- Job: carry the left end of a 1.5 kg switch on a cabinet's flat back plate, and keep its rotor from sliding out.
- Datum, in mm: rotor axis, x rearward, y up; z outward from the floor of the recess in the switch housing.
- Housing: a recess 3 deep and 81.4 high, front edge at x −17.2, open to the rear.
- Two M4 tie rods with nuts and 9 mm washers, at (−5, 36) and (5, −36). They also earth this part.
- Rotor end: diameter 32.7, at z −0.2.
- Back plate at x 54. M6 screws at z 11, y ±25, driven from the front; the plate's holes are drilled by the customer.
- Load: 180 N up or down on the switch's handle, 195 in front of the back plate, gives a tilting moment of 35 N·m; half of it comes to this end.
- Indoors, up to 40 °C. Make 30,000 a year.

A flat side against the housing and a foot on the back plate make an L, so one strip of 2 mm S355 is stamped and bent once. Zinc plating protects it and keeps the joint to the rods conductive.

- **Side:** 81 mm high, it drops into the recess with 0.4 mm to spare and reaches back to x 54, where the foot lies.
- **Foot:** it turns outward, so the screws stand clear of the housing and a driver reaches them from the front. Its slots are 7 mm wide and open at the outer edge, which accepts holes drilled slightly too far apart.
- **Strength:** the tilt puts 17.5 N·m ÷ 50 mm = 350 N on a screw. At 9 mm from the side that is 3.2 N·m. Half the foot's width (40 × 2²/6 = 27 mm³) sees about 120 MPa, against 355.
- **Eye:** at 24 mm it still leaves a ring of steel in front of the 32.7 mm rotor.

Besides the 4.5 mm rod holes, two more measure 5 and 6.6 mm.

The model, in build123d:

```python
"""Left bracket. Outward is -Z here, against the brief's +z."""

from build123d import *

WIDTH = 150
RODS = ((-5, 36), (5, -36))
ROD_HOLE = 4.5
RIM = 3
BRACKET_T, BRACKET_H, BRACKET_FRONT, BRACKET_BACK = 2, 81, -17, 54
BRACKET_X = WIDTH / 2 - RIM
FOOT_L, FOOT_R, FOOT_BEND, NOSE_R = 18.5, 5, 1.6, 2
SLOT_W, SLOTS_X, SLOTS_Z = 7, 166, 50  # M6 screws: two in this bracket, four in the switch; SLOTS_X spans both brackets
EARTH_AT = 43  # an M6 earth bolt in the right bracket; the rods bond the left one
BRACKET_HOLES = ((18, 12, 5), (EARTH_AT, 0, 6.6))
LEFT_EYE = 24
DOWEL_D, DOWELS = 5, ((-11.5, 26), (14, -33))  # moulded pegs locate the right bracket and its bush
BUSH_D = 23


def bent(middle, thickness, radius):
    """The section of a bent strip, from its middle line and inside radius."""
    with BuildSketch() as section:
        with BuildLine():
            FilletPolyline(*middle, radius=radius + thickness / 2)
        trace(line_width=thickness)
    return section.sketch


def make_right_bracket(eye=BUSH_D, dowels=DOWELS):
    middle, back = BRACKET_T / 2, BRACKET_BACK - BRACKET_T / 2
    with BuildPart() as bracket:
        with BuildSketch(Plane.XZ):
            add(bent([(BRACKET_FRONT, middle), (back, middle), (back, FOOT_L)], BRACKET_T, FOOT_BEND))
        extrude(amount=BRACKET_H / 2, both=True)
        fillet(bracket.edges().filter_by(Axis.X).group_by(Axis.Z)[-1], FOOT_R)
        fillet(bracket.edges().filter_by(Axis.Z).group_by(Axis.X)[0], NOSE_R)
        for x, y, d in ((0, 0, eye), *BRACKET_HOLES, *[(*rod, ROD_HOLE) for rod in RODS], *[(*dowel, DOWEL_D) for dowel in dowels]):
            with Locations((x, y)):
                Hole(d / 2)
        with BuildSketch(Plane.YZ.offset(BRACKET_BACK)):
            with GridLocations(SLOTS_Z, 0, 2, 1):
                SlotCenterPoint((0, FOOT_L), (0, SLOTS_X / 2 - BRACKET_X), SLOT_W)
        extrude(amount=-BRACKET_T, mode=Mode.SUBTRACT)
    return bracket.part


result = make_right_bracket(LEFT_EYE, ()).mirror(Plane.XY)
```
